- Presses an idler wheel upward against the back of two V-belts with about 90 N.
- Datum: the arm's pivot axis. The arm swings 5° down and 17° up from the place given here.
- Pivot: a separate steel boss, 22 mm outside, is fixed in the arm.
- Idler: M10 bolt 80 mm from the pivot, pointing forward and 11° below level. The middle of its wheel stands 34.5 mm to the right of the arm's middle.
- Spring: pulls level to the rear from a hook 50 mm from the pivot and 6° ahead of upright, with 146 N here and up to 160 N at the lowest place. Its wire is 2.5 mm thick.
- Between pivot and hook the arm passes a window in a deck plate, 21 to 27 mm above the pivot. The window is 36 mm long, centred above the pivot, and 9 mm wide.
- Belt dust and vibration.
- 300 a year.

A bell crank turns the spring's level pull into an upward push. With the hook 50 mm from the pivot, 146 N makes 7.3 N·m, and at 80 mm that presses the idler with 91 N.

The window decides the lever's shape. The lever tapers from 17 mm radius at the pivot to 8 mm at the hook. At either end of the swing its leading edge then stands nearly upright, about 17.3 mm from the pivot, inside the window's 18 mm. The 6 mm thickness leaves 1.5 mm on each side.

A laser-cut plate of mild steel does this in one piece. The pivot hole is 22.3 mm for the boss, which is welded in, and nearly 6 mm of plate surrounds it. The bending stress there is about 10 MPa. The idler stands 34.5 mm to the side, so its 91 N also twist the arm with 3.1 N·m. That makes about 12 MPa of shear and turns the idler less than 0.1° out of line, so stiffness is ample. The idler has a close 10.3 mm hole and the spring a 5 mm one. Arm and boss are zinc plated together.

CAD program (OpenSCAD, mm):

```openscad
// Idler arm. A bell crank: the spring pulls its lever back, and that lifts the idler into the belts' slack side.

$fn = 96;

HEAVY = 6;
CLOSE_10 = 10.3;
ARM_L = 80;
ARM_ANGLE = 191;
ARM_BUSH_D = 16;
LEVER_L = 50;
LEVER_ANGLE = 96;
SPRING_HOLE = 5;

eps = 0.01;

function polar(r, angle) = [r * cos(angle), r * sin(angle)];

arm_end = polar(ARM_L, ARM_ANGLE);
lever_end = polar(LEVER_L, LEVER_ANGLE);

module limb(end, r) {
    hull() {
        circle(r = 17);
        translate(end) circle(r = r);
    }
}

module bore(d, at = [0, 0]) {
    translate([at[0], at[1], -HEAVY / 2 - eps])
        cylinder(d = d, h = HEAVY + 2 * eps);
}

difference() {
    linear_extrude(height = HEAVY, center = true) {
        limb(arm_end, 12);
        limb(lever_end, 8);
    }
    bore(CLOSE_10, arm_end);
    bore(SPRING_HOLE, lever_end);
    bore(ARM_BUSH_D + 2 * 3.15);
}
```
